The hollow lower arm of a coating robot has a round hand hole at its shoulder end, through which fitters reach the joint's screws and a cable clamp. Please design what closes it.

All sizes are from the hole's centre. The hole is 188 mm across. Round it lies a machined flat, about 244 mm across, with ten M5 threads evenly spaced on a 208 mm circle. A rubber gasket goes between, 1.6 mm thick when squeezed. Two opposite screws earth the cover to the arm: they go in dry, each with a toothed washer, 9.2 mm across, under its head. Inside, the clamp's screw heads stop 6 mm short of the machined flat.

The arm is kept at up to 30 mbar above the booth to keep it free of explosive dust. The outside is blown clean at every colour change. The arm swings, so weight counts a little. We build 200 robots a year, with one such opening each.

Nothing inside reaches the machined flat, so a plain disc will do. It is laser cut from 6061-T6 sheet, tumbled to break its edges, and painted, save for a spot 10 mm across round each of two opposite holes, on the outer face. These spots are masked, so that the toothed washers bite on bare metal. Without them, paint and rubber could insulate the disc, and it could charge up and spark in the powder.

The pressure is small: 0.003 MPa on a 188 mm hole is 83 N in all. For a 3.04 mm disc carried on its screw circle, the stress is 1.24 × 0.003 × 104² / 3.04² = 4 MPa. The thickness therefore serves to keep the rim flat on the gasket between screws, which are 65 mm apart.

The disc is 222 mm across. That leaves 7 mm outside the screw circle and 17 mm of overlap round the hole, and stays within the 244 mm flat. The ten holes are 5.5 mm. With no dome, rib or handle, the face leaves powder little to settle on but the screw heads.

The part in CadQuery (millimetres):

```python
"""Shoulder lid."""

import cadquery as cq

LID = 3.04
CLEAR = {3: 3.4, 4: 4.5, 5: 5.5, 6: 6.6, 8: 9, 10: 11, 12: 13.5, 16: 18}

opening = 188

result = (
    cq.Workplane("XY")
    .circle(opening / 2 + 17)
    .polarArray(208 / 2, 0, 360, 10)
    .circle(CLEAR[5] / 2)
    .extrude(LID)
)
```
